Each wrist joint of a collaborative robot ends in a round cap, and a visible orange part is to press that cap down and mark the joint; 3,000 are needed a year. Heights count from the housing's Ø80 rim: the cap's Ø77.4 edge has its top at 1.7 mm, its raised middle is Ø61.4 and 4 mm high, and four M2.5 threads stand in the rim on Ø70, for button-head screws with Ø4.7 heads. People brush against it, and splashes should not reach the foam seal under the cap's edge directly.

A coloured ring in thousands is a moulding job, and PC-ABS is tough enough for knocks and takes the orange in the mass, so scratches don't show white.

The ring lies on the cap's edge at 1.7 mm and surrounds its raised middle with an inner diameter of 62 mm. Outside, a skirt 1 mm thick reaches down to 0.2 mm above the rim. It covers the edge of cap and seal against splashes, and the gap makes sure that the ring presses on the cap and not on the housing.

The top slopes from 4 mm, level with the cap, to 2.9 mm at the edge, so there is no sharp step to catch a sleeve. Four Ø5.2 recesses take the rims of the screw heads, with 1.2 mm of plastic under them. The heads are 1.4 mm high and the recesses at most 1.1, so the rounded tops stand 0.3 mm above the cap. The inside wall tapers by 0.1 mm a side and the outside by 0.05, so that the ring leaves its mould.

CAD program (OpenSCAD, mm):

```openscad
// Small cap ring.

$fn = 180;

CLEARANCE = 2.9;    // M2.5
BUTTON_HEAD = 4.7;  // ISO 7380: head of M2.5
d = 80;
cap_h = 4;
cap_d = 62;
cap_circle = 70;
RING_SEAT = 1.7;
RING_EDGE = 2.9;
SKIRT = 1;
SKIRT_GAP = 0.2;
eps = 0.01;

// Corners [diameter, z] of a turned shape
module half_section(corners) {
    polygon([for (c = corners) [c[0] / 2, c[1]]]);
}

module circle_of(diameter, count, start = 0) {
    for (k = [0 : count - 1])
        rotate([0, 0, start + 360 * k / count])
            translate([diameter / 2, 0, 0])
                children();
}

module cap_ring_hole() {
    translate([0, 0, RING_EDGE])
        cylinder(d = BUTTON_HEAD + 0.5, h = cap_h - RING_EDGE + eps);
    translate([0, 0, RING_SEAT - eps])
        cylinder(d = CLEARANCE, h = RING_EDGE - RING_SEAT + 2 * eps);
}

difference() {
    rotate_extrude()
        half_section([
            [cap_d, RING_SEAT],
            [d - 2 * SKIRT, RING_SEAT],
            [d - 2 * SKIRT, SKIRT_GAP],
            [d, SKIRT_GAP],
            [d - 0.1, RING_EDGE],
            [cap_d + 4, cap_h],
            [cap_d + 0.2, cap_h]
        ]);
    circle_of(cap_circle, 4, 45)
        cap_ring_hole();
}
```
